A soldering station of about 3 kg stands loose on rubber feet on top of a control box. Pressing its switch or plugging in the iron pushes it backward, and this part keeps it from sliding off.

- Datum: the box's top face, rear edge and right side. The box is 174 mm wide.
- The top has two M4 threads 24 mm in front of the rear edge, 22 and 148 mm from the right side.
- The station's back stands 10.5 mm behind the rear edge. Two screw heads project 2.9 mm from it, 14 mm above the box and 136 mm apart.
- An earth screw's head on that back begins about 27 mm above the box and must stay free.
- Push: 50 N.
- The station must lift off without tools. Yearly need: 1,200.

Since the station overhangs the box, the stop has to reach out behind it. An angle of 1.52 mm sheet, laser-cut with one bend, does that in a single piece. Its base is 55 mm long and ends 21 mm behind the box, so the station can shift about 6 mm before its screw heads touch. That gap lets it be set down without aiming.

The upright is 22 mm high: above the screw heads at 14 mm, below the earth screw at 27 mm. At 166 mm wide it catches both heads. A push of 50 N at 14 mm bends the sheet with 700 N mm, about 11 MPa over the full width, and lifts the base's screws with only 29 N.

The edges are tumbled before powder coating, because hands reach behind the station. The upright also has two 3.5 mm holes.

The model, in OpenSCAD:

```openscad
// Station stop. z = 0 is the box's top, and y runs from the box's right side to the left.
// x runs to the rear from the base's front edge, 34 mm in front of the box's rear edge.
// STOP_X, STOP_END and STOP_SCREWS count x from the box's front, 200 mm in front of its rear edge.

$fn = 96;
eps = 0.01;

CLEAR_4 = 4.5;
BOX_W = 174;
STOP_X = 166;
STOP_END = 221;
STOP_H = 22;
STOP_T = 1.52;
STOP_SCREWS = [[176, 22], [176, 148]];
STOP_HOLES = [for (y = [21, BOX_W - 21]) [y, 8]];
STOP_HOLE_D = 3.5;

length = STOP_END - STOP_X;
ends = [4, BOX_W - 4];

function arc(center, r, from, to, steps = 24) =
    [for (i = [0:steps])
        let (a = from + (to - from) * i / steps)
        center + r * [cos(a), sin(a)]];

// A sheet with a right-angled bend of inside radius t, and its flange.
module bent_sheet(length, height, t) {
    center = [length - 2 * t, 2 * t];
    polygon(concat(
        [[0, 0]],
        arc(center, 2 * t, -90, 0),
        [[length, height], [length - t, height]],
        arc(center, t, 0, -90),
        [[0, t]]
    ));
}

module hole(d, depth) {
    translate([0, 0, -eps])
        cylinder(d = d, h = depth + 2 * eps);
}

difference() {
    translate([0, ends[1], 0])
        rotate([90, 0, 0])
            linear_extrude(ends[1] - ends[0])
                bent_sheet(length, STOP_H, STOP_T);

    for (p = STOP_SCREWS)
        translate([p[0] - STOP_X, p[1], 0])
            hole(CLEAR_4, STOP_T);

    for (p = STOP_HOLES)
        translate([length, p[0], p[1]])
            rotate([0, -90, 0])
                hole(STOP_HOLE_D, STOP_T);
}
```
